- Purpose: carries one motor of a folding quadcopter and swings 96° by hand. One shape must serve both left and right.
- Datum: pivot axis x = 0, floor z = 0; the rotor axis is vertical at x = 18.7.
- Pivot: a 3.4 mm post, tapering from 3.46 mm just above its foot to 3.3 mm at its top, between faces at z = 13.95 and 20.5. A 0.27 mm fillet widens the foot to 4.0 mm. The lower face is the floor of a round well 7.2 mm across. The lug's slot outside it is z = 14.7 to 20.5.
- Detent: a sprung finger stands on the body side, its inner face 2.92 mm from the axis and its tip at z = 14.1. The arm must be held 11° ahead of square and folded 85° behind it.
- Motor: can 7.0 mm across, z = 8.6 to 25.1, with two 0.5 mm leads from its lower end to the pivot. It needs cooling air.
- A cap of 9.2 mm diameter closes the motor from z = 19.4 up. Its key, 2 mm wide, reaches down to z = 18.4 on the beam's side.
- A soft foot below takes landings, which must bypass the motor.
- A clip-on guard needs a catch.
- Loads: 10 N at the rotor axis, down or sideways at the open stop.
- 400,000 a year.

At 400,000 a year the arm should leave a two-part mould without slides. I mould eye, beam and motor cup in one shot of ABS.

The cup's four windows run out through its lower edge, so the mould halves can meet in them. They also cool the can. Four ribs grip it 0.1 mm tight on diameter, low down where the legs can spring, and four rests stop it at z = 8.6. The foot bears under a separate floor.

The beam is up to 7.2 mm wide and 5.2 mm high, with a 3.3 mm lead channel below. Toward the pivot the channel grows shallow, so the root stays strong. At the lead groove, 10 N × 14.8 mm on about 11 mm³ gives 13 MPa.

The eye is 6.4 mm long with a 3.5 mm bore, leaving 0.15 mm of end float. One ridge opposite the beam holds it open. Two more at ±112° hold it folded on either side of the craft. A lip 5.4 mm from the rotor axis takes the guard.

The part in FreeCAD (millimetres):

```python
"""Front arm."""

import math
import FreeCAD as App
import Part
from FreeCAD import Vector

ARC = "arc"  # marks a point as the middle of an arc between its neighbours
WALL = 1.0
GAP = 0.1
DRAFT = 1.5
FINE_DRAFT = 0.6
SHUT_OFF = 3.2
SEAM = 18.0  # height at which the beam and the cup are widest
FRONT = dict(at=(19.5, -23.9), length=18.7, folded=85.0, open=-11.0, wall=15.7, sill=14.3, tail=-16.1)
LUG_SLOT = (14.7, 20.5)
EYE_BORE = 3.5
EYE_R = 2.8
EYE_WELL = (7.3, 13.95)
END_FLOAT = 0.15
EYE_Z = (EYE_WELL[1] + END_FLOAT / 2, LUG_SLOT[1] - END_FLOAT / 2)
FINGER = [(14.1, 2.92, 3.98, 1.1, 0.75), (15.3, 2.92, 3.99, 1.15, 0.8), (17.0, 2.92, 4.0, 1.6, 2.0), (20.7, 2.9, 4.1, 1.8, 3.9), (21.3, 2.82, 4.25, 1.9, 4.2), (21.6, 2.6, 4.5, 2.05, 4.4)]
FINGER_BEVEL = 0.55
HOLD_FLANK = 45.0
FINGER_PRELOAD = 0.15
RIDGE_TIPS, RIDGE_Z, RIDGE_LEAN, RIDGE_FLANK, FOLDED_RIDGE = (3.38, 3.27), (15.0, 15.8), 4.0, 65.0, (112.0, 3.3)
BEAM, BEAM_Z, BEAM_PAD, PAD_END = [(0.8, 2.45), (2.3, 3.3), (17.5, 3.6)], (15.2, 20.0), 1.8, 11.2
CHANNEL, CHANNEL_RAMP, LEAD_EXIT, LEAD_ROOF, SADDLE_Z = 1.65, (5.0, 8.5), 3.9, 16.35, 16.8
STUD_BACK, STUD_D, STUD_Z = 6.7, 1.8, 13.2
POD_R = 4.8
POD_Z = (5.5, 26.3)
POD_FLOOR = 6.5
POD_STEP = 19.4
POD_NECK = 4.6
POD_WINDOWS = [(0, 11.8, 1.35), (90, 12.3, 1.35), (180, 17.3, 1.5), (270, 12.3, 1.35)]
JAMB_X, JAMB_SPLAY = (3.6, 4.5), 0.25  # between these, the jambs splay, so that their inner edges lean for the mould's shut-off
POD_PANEL = (15.5, 0.2)  # top and depth of the sunk panel over each side window
HOOK_R, HOOK_WIDTH, HOOK_Z = 5.4, 5.6, 16.0  # takes a propeller guard
COLLAR_R, COLLAR_Z, FOOT_R = 2.4, 3.6, 1.27
FOOT_STEM = 1.6
FOOT_PLAY = 0.05
CAP_KEY = (2.0, 1.0)
MOTOR_D = 7.0
MOTOR_Z = (8.6, 25.1)
POD_BORE = (3.6, 3.72)
CAN_GRIP = 0.1
RIB_R = 0.4
CAN_REST = 2.6
RIB_TOP = 15.0  # the ribs grip where the windows let the cup spring, and taper away under its closed rim

ORIGIN, UP = Vector(0, 0, 0), Vector(0, 0, 1)


def tan(degrees):
    return math.tan(math.radians(degrees))


def polar(r, degrees):
    return r * math.cos(math.radians(degrees)), r * math.sin(math.radians(degrees))


def both(half):
    """A whole outline from its left half."""
    return half + [(-p[0], *p[1:]) for p in reversed(half)]


def level(z):
    """Places points of x and y."""
    return lambda x, y: Vector(x, y, z)


def upright(y):
    """Places points of x and z."""
    return lambda x, z: Vector(x, y, z)


def across(x):
    """Places points of y and z."""
    return lambda y, z: Vector(x, y, z)


def outline(points, place):
    """A closed wire of lines and arcs through the points."""
    edges = []
    for k, p in enumerate(points):
        a, b = points[(k + 1) % len(points)], points[(k + 2) % len(points)]
        if len(p) == 2 and len(a) == 2:
            edges.append(Part.LineSegment(place(*p), place(*a)).toShape())
        elif len(p) == 2:
            edges.append(Part.Arc(place(*p), place(*a[:2]), place(*b)).toShape())
    return Part.Wire(edges)


def oblong(x0, x1, y0, y1):
    return [(x0, y0), (x1, y0), (x1, y1), (x0, y1)]


def block(x0, x1, y0, y1, z0, z1, draft=0.0):
    """A block that narrows from z0 to z1."""
    inset = abs(z1 - z0) * tan(draft)
    foot = outline(oblong(x0, x1, y0, y1), level(z0))
    end = outline(oblong(x0 + inset, x1 - inset, y0 + inset, y1 - inset), level(z1))
    return Part.makeLoft([foot, end], True, True)


def slab(profile, half):
    """A profile of x and z, extruded to both sides."""
    return Part.Face(outline(profile, upright(-half))).extrude(Vector(0, 2 * half, 0))


def turned(profile, at=(0, 0), start=180):
    """A body of revolution about a vertical axis, from points of radius and height. Its seam lies at the start angle."""
    body = Part.Face(outline(profile, upright(0))).revolve(ORIGIN, UP, 360)
    return body.rotated(ORIGIN, UP, start).translated(Vector(at[0], at[1], 0))


def pin(at, d, z0, z1, draft=0.0, start=180):
    """A round boss or hole that narrows from z0 to z1."""
    return turned([(0, z0), (d / 2, z0), (d / 2 - abs(z1 - z0) * tan(draft), z1), (0, z1)], at, start)


def beam_section(half):
    """Half of the beam's section, y and z. It runs on below the beam, which is then trimmed flat."""
    return [(0.5, BEAM_Z[1]), (half - 0.4, SEAM + 0.6), (half, SEAM, ARC), (half - 0.12, SEAM - 0.6), (half - 1.29, BEAM_Z[0] - 1.1)]


def motor_bore():
    """The can's room in the cup, with a lead-in at the rim."""
    floor, mouth = POD_BORE
    return turned([(0, POD_FLOOR), (floor, POD_FLOOR), (mouth, POD_STEP - 0.25), (mouth + 0.25, POD_STEP), (mouth + 0.25, POD_STEP + 1), (0, POD_STEP + 1)])


def window_back(top):
    """The cone on which the mould's halves meet behind a window: from the notch in the floor up to the bore at the window's top."""
    floor, mouth = POD_BORE
    r = floor + (mouth - floor) * (top - POD_FLOOR) / (POD_STEP - POD_FLOOR)
    return pin((0, 0), 2 * (r + tan(SHUT_OFF)), top + 1, COLLAR_Z, SHUT_OFF)


def pod_window(top, half):
    """A window on +x, with its notch in the floor."""
    low, sections = POD_Z[0] - 1, []
    for z in (low, top):
        inner, outer = half + JAMB_SPLAY - (z - low) * tan(SHUT_OFF), half - (z - low) * tan(FINE_DRAFT)
        side = [(COLLAR_R, inner), (JAMB_X[0], inner), (JAMB_X[1], outer), (POD_R + 0.6 - (z - low) * tan(FINE_DRAFT), outer)]
        sections.append(outline(side + [(x, -y) for x, y in reversed(side)], level(z)))
    return Part.makeLoft(sections, True, True).cut(window_back(top))


def pod_panel():
    """What is sunk over a side window, on +x."""
    (_, low, half), (top, depth) = POD_WINDOWS[1], POD_PANEL
    r = POD_R - depth - (SEAM - top) * tan(FINE_DRAFT)
    panel = block(COLLAR_R, POD_R + 0.6, GAP - half, half - GAP, low - 1, top, FINE_DRAFT)
    return panel.cut(pin((0, 0), 2 * r, top, low - 1, FINE_DRAFT))


def cap_key(play=0.0):
    """On the side of the beam, under the cap's rim."""
    width, height = CAP_KEY
    return block(-POD_NECK - play, -CAN_REST, -width / 2 - play, width / 2 + play, POD_STEP + 0.3, POD_STEP - height - play, 2 * DRAFT)


def foot_socket():
    """The collar's bore, and the hole in the floor for the foot's stem."""
    r, stem = FOOT_R + 2 * FOOT_PLAY, FOOT_STEM / 2 + FOOT_PLAY
    return turned([(0, COLLAR_Z), (r + 0.25, COLLAR_Z), (r, COLLAR_Z + 0.25), (r - 0.02, POD_Z[0]), (stem, POD_Z[0]), (stem, POD_FLOOR), (0, POD_FLOOR)])


def ridge(tip, half):
    """A ridge on +x of the eye, so many degrees to each side. Its crest leans as the bent finger does, and a ramp above leads the finger on."""
    low, (top, ramp) = EYE_Z[0], RIDGE_Z
    sections = []
    for z, r in ((low, tip), (top, tip - (top - low) * tan(RIDGE_LEAN)), (ramp, EYE_R - 0.05)):
        foot = half + math.degrees((r - EYE_R + 0.3) / tan(RIDGE_FLANK) / EYE_R)
        sections.append(outline([polar(EYE_R - 0.3, -foot), polar(r, -half), (r, 0, ARC), polar(r, half), polar(EYE_R - 0.3, foot)], level(z)))
    return Part.makeLoft(sections, True, True)


def open_ridge(hinge):
    """So wide that, at the open stop, its edge still holds the finger lifted by the preload."""
    _, inner, _, _, beam = FINGER[0]
    crest = RIDGE_TIPS[0] - (RIDGE_Z[0] - EYE_Z[0]) / 2 * tan(RIDGE_LEAN)
    edge = beam - (FINGER_BEVEL - crest + inner + FINGER_PRELOAD) / tan(HOLD_FLANK)
    return ridge(RIDGE_TIPS[0], abs(hinge["open"]) - math.degrees(math.asin(edge / crest))).rotated(ORIGIN, UP, 180)


def arm(hinge):
    """Eye, beam and the cup of the motor pod. The pivot is the origin, and the arm lies along x."""
    length = hinge["length"]
    pod, low, eye = (length, 0), POD_Z[0], EYE_Z

    def on_pod(shape, heading=0):
        return shape.rotated(ORIGIN, UP, heading).translated(Vector(length, 0, 0))

    hook = turned([(4, HOOK_Z), (HOOK_R - 0.4, HOOK_Z), (HOOK_R - 0.05, HOOK_Z + 0.4), (HOOK_R, SEAM), (HOOK_R - 0.05, POD_STEP - GAP), (4, POD_STEP - GAP)], pod)
    u = [(1.1, 20), (1.0, SEAM + 0.2), (-1.0, SEAM + 0.2), (-1.1, 20), (-HOOK_WIDTH / 2 + GAP, 20), (-HOOK_WIDTH / 2, SEAM), (-HOOK_WIDTH / 2 + 0.15, HOOK_Z + 0.7), (-HOOK_WIDTH / 2 + 1.2, HOOK_Z - 0.3)]
    hook = hook.common(Part.Face(outline(u + [(-y, z) for y, z in reversed(u[4:])], across(length))).extrude(Vector(7, 0, 0)))

    channel = block(LEAD_EXIT, length - POD_R - 0.3, -CHANNEL, CHANNEL, BEAM_Z[0] - 0.2, SEAM + 0.5, DRAFT)
    root = [(0, LEAD_ROOF), (CHANNEL_RAMP[0], LEAD_ROOF), (CHANNEL_RAMP[1], SEAM + 0.5), (0, SEAM + 0.5)]
    channel = channel.cut(slab(root, 3))

    part = Part.makeLoft([outline(both(beam_section(half)), across(x)) for x, half in BEAM], True, True)
    part = part.cut(Part.makeBox(20, 10, 2, Vector(0, -5, BEAM_Z[0] - 2)))
    part = part.fuse(turned([(0, eye[0]), (EYE_R + 0.04, eye[0]), (EYE_R - 0.04, eye[1]), (0, eye[1])]))
    pad = [(1.5, SEAM + 0.9), (PAD_END + 1.2, SEAM + 0.9), (PAD_END, eye[1]), (1.5, eye[1])]
    part = part.fuse(slab(pad, BEAM_PAD))
    collar = [(0, COLLAR_Z), (COLLAR_R - 0.05, COLLAR_Z), (COLLAR_R, low)]
    part = part.fuse(turned(collar + [(POD_R - 0.3, low), (POD_R - 0.14, low + 0.16), (POD_R, SEAM), (POD_R - 0.04, POD_STEP), (0, POD_STEP)], pod))
    part = part.cut(pin(pod, 2 * (POD_NECK + 2 * GAP), POD_STEP + 2, POD_STEP, DRAFT, start=0))
    part = part.fuse(hook)
    # Detent ridges: one holds the arm open, the lower ones folded on either side of the craft
    part = part.fuse(open_ridge(hinge))
    for side in (1, -1):
        part = part.fuse(ridge(RIDGE_TIPS[1], FOLDED_RIDGE[1]).rotated(ORIGIN, UP, side * FOLDED_RIDGE[0]))
    part = part.removeSplitter()
    r = EYE_BORE / 2
    part = part.cut(turned([(0, eye[0]), (r + 0.3, eye[0]), (r + 0.03, eye[0] + 0.3), (r - 0.05, eye[1]), (0, eye[1])]))
    for hollow in (motor_bore(), foot_socket()):
        part = part.cut(on_pod(hollow))
    # Four windows part the legs. The leads rise in the inner one
    for heading, top, half in POD_WINDOWS:
        part = part.cut(on_pod(pod_window(top, half), heading))
    for heading in (90, 270):
        part = part.cut(on_pod(pod_panel(), heading))
    part = part.cut(on_pod(cap_key(GAP)))
    # On each leg, a rest for the can and a straight crush rib
    for heading in range(45, 360, 90):
        rest = block(CAN_REST, POD_BORE[1] + 0.3, -WALL / 2, WALL / 2, POD_FLOOR - 0.3, MOTOR_Z[0], DRAFT)
        part = part.fuse(on_pod(rest, heading))
        rib = turned([(0, MOTOR_Z[0] - 0.3), (RIB_R, MOTOR_Z[0] - 0.3), (RIB_R, RIB_TOP), (GAP, POD_STEP - 0.4), (0, POD_STEP - 0.4)], ((MOTOR_D - CAN_GRIP) / 2 + RIB_R, 0), start=0)
        part = part.fuse(on_pod(rib, heading))
    # Way of the leads: a channel that grows shallow toward the solid root, and a round groove across the root
    part = part.cut(channel)
    groove = [(LEAD_EXIT - 1.05, BEAM_Z[0] - 0.2), (LEAD_EXIT - 0.95, LEAD_ROOF - 0.7), (LEAD_EXIT, LEAD_ROOF + 0.05, ARC), (LEAD_EXIT + 0.95, LEAD_ROOF - 0.7), (LEAD_EXIT + 1.3, BEAM_Z[0] - 0.2)]
    part = part.cut(slab(groove, 5))
    # The stud stands on a saddle and a rib, which parts the two leads
    part = part.fuse(block(length - STUD_BACK - 1.2, length - STUD_BACK + 1.2, -CHANNEL - 0.2, CHANNEL + 0.2, SEAM + 0.8, SADDLE_Z, DRAFT))
    part = part.fuse(block(length - STUD_BACK - 2.6, length - STUD_BACK, -0.58, 0.58, SEAM + 0.8, BEAM_Z[0], FINE_DRAFT))
    part = part.fuse(pin((length - STUD_BACK, 0), STUD_D + 0.1, SEAM + 0.8, STUD_Z, FINE_DRAFT))
    part = part.cut(pin((length - STUD_BACK, 0), 0.7, STUD_Z, STUD_Z + 0.5, 10))
    return part.removeSplitter()


result = arm(FRONT)
Part.show(result)
```
